- Push key on a laboratory shaker's control panel. It passes a finger's push to a switch inside and keeps liquid out.
- Datum: centre of the key, on the panel's outer face.
- The panel is 3 mm thick there and has a window of 23 × 18 mm. Round the window lies a recess 0.6 mm deep, 28 × 23 mm at its floor.
- An adhesive film, 0.3 mm thick, is laid over panel and recess afterwards. Its own window is 21.5 × 16.5 mm.
- The switch's plunger, 3.5 mm across, stands 6 mm below the face. It travels 0.3 mm and needs 2.5 N.
- Users wear gloves and must feel where the key is.
- It is wiped with 70% ethanol.
- Two per instrument, 4,000 a year.

The key has to move and yet leave no gap. A loose cap would need a separate seal, so I mould cap, spring web and seal as one piece of silicone.

The cap is 20 × 15 mm. Round it runs a web 0.6 mm thick, of which 1.5 mm spans freely to the edge of the panel's window. It only has to yield by the switch's 0.3 mm. Outside it, a rim 2.3 mm wide fills the depth of the recess, and the film holds it down. That alone does not keep liquid out: rim and recess are both 0.6 mm, so nothing squeezes the rim, and the usual acrylic adhesive of such films hardly sticks to silicone. Alcohol could creep round the rim and in through the window. The rim is therefore bonded to the floor of the recess with an unbroken line of neutral-curing silicone adhesive, which cures before the film is laid. A groove under the rim, 1 mm wide and 0.2 mm deep, takes the adhesive; between flat faces it would lift the rim above the panel and the stem off the plunger. The groove is filled just proud, and the key is pressed down until the rim lies on the floor. On either side of the groove, 0.65 mm of rim is left, which keeps the adhesive off the free web.

The cap stands 1.3 mm above the panel, or 1.0 mm above the film, so that it can be felt through gloves. Pressed, it still stands 0.7 mm above the film.

Below the web, the body tapers by 10° and stays clear of the window. A stem about 5 mm across meets the plunger 6 mm below the face and is wider than it, so a slightly misplaced switch is still met.

The part in CadQuery (millimetres):

```python
"""Key."""

import cadquery as cq

WALL = 3
KEY_W = 20
KEY_H = 15
KEY_PROUD = 1.3
KEY_WEB, KEY_RIM, KEY_WEB_T = 1.5, 2.3, 0.6  # each key hangs on a web, whose rim is bonded into the recess under the film
GLUE_W, GLUE_T = 1, 0.2  # groove under the rim for silicone adhesive
PANEL_DEPTH = 11
SWITCH_H = 5


def key_outline(grow=0):
    return (
        cq.Sketch()
        .rect(KEY_W + 2 * grow, KEY_H + 2 * grow)
        .vertices()
        .fillet(2 + grow)
    )


key = (
    cq.Workplane("XY")
    .placeSketch(key_outline())
    .extrude(KEY_PROUD, taper=1)
    .faces(">Z")
    .edges()
    .fillet(0.8)
)
web = (
    cq.Workplane("XY", origin=(0, 0, -KEY_WEB_T))
    .placeSketch(key_outline(KEY_WEB + KEY_RIM))
    .extrude(KEY_WEB_T)
)
back = (
    cq.Workplane("XY", origin=(0, 0, -KEY_WEB_T))
    .placeSketch(key_outline())
    .extrude(KEY_WEB_T - WALL, taper=10)
)
# takes the adhesive, all round the rim
groove = (
    cq.Workplane("XY", origin=(0, 0, -KEY_WEB_T))
    .placeSketch(key_outline(KEY_WEB + (KEY_RIM + GLUE_W) / 2))
    .extrude(GLUE_T)
    .cut(
        cq.Workplane("XY", origin=(0, 0, -KEY_WEB_T))
        .placeSketch(key_outline(KEY_WEB + (KEY_RIM - GLUE_W) / 2))
        .extrude(GLUE_T)
    )
)
# bears on the switch
rod = (
    cq.Workplane("XY", origin=(0, 0, -WALL))
    .circle(5 / 2)
    .extrude(SWITCH_H - PANEL_DEPTH + WALL, taper=3)
)

result = key.union(web).union(back).union(rod).cut(groove)
```
